Inside the dry can of a small built-in motor, a 4 mm plate has to be held above the winding; on some motors it also carries a 0.65 kg brake of 2 N m. The motor sits in a cup whose rim is 8 mm wide and 151 mm outside, with three M4 threads on a 143 mm circle, and the winding's end stands 20 mm above that rim, while the can around it is 155 mm inside. Three spacers go to each of a machine's three motors, which makes 180 a year.

The post only has to set a height and take the squeeze of its screw. Brake torque is nothing to it: 2 N m on a 71.5 mm radius, shared by three, is 9 N each.

I part it off from 8 mm bright 316 bar, which needs no plating. That diameter just covers the 8 mm rim and stays 2 mm clear of the can. At 22 mm long, it holds the plate 2 mm above the winding.

A 4.5 mm hole runs right through, so one long M4 screw clamps plate and post to the rim and the post needs no thread. Drawn to 300 MPa on its 8.8 mm², that screw pulls 2.6 kN, which puts 77 MPa on the post's 34 mm². Both ends are square to the bore, so three posts of equal length hold the plate level.

CAD program (build123d, mm):

```python
"""Brake post."""

from build123d import *

CLEAR = {3: 3.4, 4: 4.5, 5: 5.5, 6: 6.6, 8: 9, 10: 11, 12: 13}  # ISO 273 clearance holes
BRAKE_POST_D = 8
BRAKE_POST_L = 22


def outline(corners):
    """A closed sketch through corners (x, y, radius)."""
    with BuildSketch(mode=Mode.PRIVATE) as sketch:
        area = sum(a[0] * b[1] - a[1] * b[0] for a, b in zip(corners, [*corners[1:], corners[0]]))
        Polygon(*[c[:2] for c in corners[::1 if area > 0 else -1]], align=None)
        for x, y, radius in corners:
            if radius:
                fillet(sketch.vertices().sort_by_distance((x, y, 0))[0], radius)
    return sketch.sketch


def chamfered(profile):
    """The (radius, z) points of a turned profile given as (diameter, z) or (diameter, z, chamfer)."""
    points, out = [Vector(p[0] / 2, p[1]) for p in profile], []
    for k, p in enumerate(points):
        size = profile[k][2] if len(profile[k]) > 2 else 0
        out += [p + (points[(k + side) % len(points)] - p).normalized() * size for side in (-1, 1)] if size else [p]
    return [(p.X, p.Y) for p in out]


def half_section(profile):
    return Plane.XZ * outline([(*p, 0) for p in chamfered(profile)])


def ring(outside, bore, z0, z1):
    return [(bore, z0), (outside, z0), (outside, z1), (bore, z1)]


with BuildPart() as post:
    revolve(half_section(ring(BRAKE_POST_D, CLEAR[4], 0, BRAKE_POST_L)), Axis.Z)

result = post.part
```
